Carry the force of a compression spring to a roller on a swinging lever. Measure from the roller's axis, backward along the spring.

The roller is 16 in diameter, between cheeks 17 apart. As the lever swings, it wanders up to 3.4 mm off the spring's axis, and up to 5.4 as the lever overruns into its rubber buffers. The spring is 32 outside and 22.4 inside, presses with up to 1.3 kN, and its front end should sit at 19. Behind it a fixed seat has a reamed guide bore of 10, 17 long. The bore's front lies 22.8 from the roller's axis with the spring fully pressed and 57.2 with it run down, and for a moment at 61.4 in the hardest overrun.

Before fitting, spring, seat and your part must hold together as one unit. Greased, fast strokes of about 32 mm; 2,000 a year.

The roller wanders sideways, so it gets a flat face to roll on, and the rod in the guide bore keeps the part straight. One turned piece does both.

- The nose is 15 in diameter and passes between the cheeks with 1 mm on each side. Its face starts at 8, the roller's radius, and is hardened. It is flat out to 7 from the axis, so the roller stays on it even at 5.4.
- A collar of 32, from 16 to 19, carries the spring. A spigot of 21 centres it and ends at 22, which leaves 0.8 to the guide when fully pressed.
- The rod, ground to 9.94, runs on to 80. With the spring run down, the guide ends at 74.2, and in the hardest overrun at 78.4, so the rod still stands out of it by 1.6 and the washer doesn't strike.
- Its end is tapped M5 for a screw and washer, which keep spring and seat together.

The roots are chamfered 0.6 against cracks. 42CrMo4 gives a hard nose and a tough rod.

The model, in CadQuery:

```python
"""Tappet. A flat nose that bears on the drive lever's roller, a collar, and the rod that slides in the seat; a washer on its end keeps it there."""

import cadquery as cq

PLAY = 0.06  # a running shaft under its hole
DRIVE_GAP = 17
ROLLER_D = 16
HEAD_COLLAR = 19
CLOSING_SPRING_D = 32
TAPPET_L = 80

nose, spigot, rod = DRIVE_GAP - 2, 21, 10 - PLAY
start = ROLLER_D / 2
edge = 0.5  # chamfer at the ends
root = 0.6  # chamfer in the inner corners

profile = [
    (0, start),
    (nose / 2 - edge, start),
    (nose / 2, start + edge),
    (nose / 2, HEAD_COLLAR - 3 - root),
    (nose / 2 + root, HEAD_COLLAR - 3),
    (CLOSING_SPRING_D / 2, HEAD_COLLAR - 3),
    (CLOSING_SPRING_D / 2, HEAD_COLLAR),
    (spigot / 2 + root, HEAD_COLLAR),
    (spigot / 2, HEAD_COLLAR + root),
    (spigot / 2, HEAD_COLLAR + 3),
    (rod / 2 + root, HEAD_COLLAR + 3),
    (rod / 2, HEAD_COLLAR + 3 + root),
    (rod / 2, TAPPET_L - edge),
    (rod / 2 - edge, TAPPET_L),
    (0, TAPPET_L),
]

result = (
    cq.Workplane("XZ")
    .polyline(profile)
    .close()
    .revolve(360, (0, 0), (0, 1))
    .faces(">Z")
    .workplane(origin=(0, 0, TAPPET_L))
    .hole(5, 12)
)
```
